Two equal plates, one on each side of a 3 mm cradle and a 3 mm lower link, form the upper half of a circuit breaker's spring toggle. Each joins two 6 mm pins 39 mm apart, both fixed in the plates and turning in the parts between them; with the contacts closed, the pair carries 1,440 N in compression, and a side load of about 330 N at the knee pin presses the links toward their stop. The knee must come to rest 1.5° past straight. For this there is a 10 mm sleeve round the cradle's pivot, whose centre then lies 10.1 mm along the line from cradle pin to knee pin and 33.8 mm to the side of it. The plates' inner faces are 1.7 mm from the mechanism's middle plane, and the main springs begin at 5.25 mm. It works greased inside a closed case, and 20,000 plates are needed a year.

Plain DC01 is enough for this link. Each plate carries 720 N, which is 720 / (13 x 3) = 18 MPa in the body and 720 / (6 x 3) = 40 MPa at the pins. Its half of the side load, 165 N, also bends the body where the stop's arm joins it, 16.5 mm from the knee pin: 165 x 16.5 / (3 x 13² / 6) = 32 MPa. Together the body sees about 50 MPa, and DC01 yields at 140 MPa or more. The pins are pressed in and turn in the neighbouring parts, so the holes see no sliding and need no hardening.

It is blanked from 3 mm sheet, which leaves 0.55 mm to the springs. The body is 13 mm wide with round ends, and keeps 3.5 mm of steel round each hole. After zinc plating the holes are reamed to 5.96 mm, because the coating would otherwise upset the press fit.

The stop is part of the same blank. An arm on the body's side ends in a nose of 3.5 mm radius, centred 27.3 mm from the pin line. The nose meets the sleeve when the knee is 1.5° past straight, so no separate stop pin is needed.

CAD program (OpenSCAD, mm):

```openscad
// Upper link.

$fn = 96;

function turned(point, angle) = [
    point.x * cos(angle) - point.y * sin(angle),
    point.x * sin(angle) + point.y * cos(angle)
];

function polar(radius, angle) = turned([radius, 0], angle);

AXLE = [-32, 28];
WIPE = 2.2;
CRADLE = [22.5, 96];
LINK_T = 3;
LINK_W = 13;
UPPER = 39;
LOWER = 20;
LEAN = 14;
PAST_STRAIGHT = 1.5;
SLEEVE_D = 10;
DRIVE = [34, 13];  // on the crossbar
KNEE_ON = AXLE + turned(DRIVE, -WIPE) + polar(LOWER, 90 + LEAN);
LINK_ON = LEAN + PAST_STRAIGHT - 90;
HIP = KNEE_ON - polar(UPPER, LINK_ON);

module discs(diameter, points) {
    for (p = points)
        translate(p)
            circle(d = diameter);
}

nose = turned(CRADLE - HIP - polar(SLEEVE_D / 2 + 3.5, 55), -LINK_ON);  // stops the knee just past straight

module link() {
    linear_extrude(height = LINK_T, center = true)
        difference() {
            union() {
                hull()
                    discs(LINK_W, [[0, 0], [UPPER, 0]]);
                polygon([[4, 0], [24, 0], nose + [3.3, 0], nose - [3.3, 0]]);
                discs(7, [nose]);
            }
            discs(5.96, [[0, 0], [UPPER, 0]]);
        }
}

link();
```
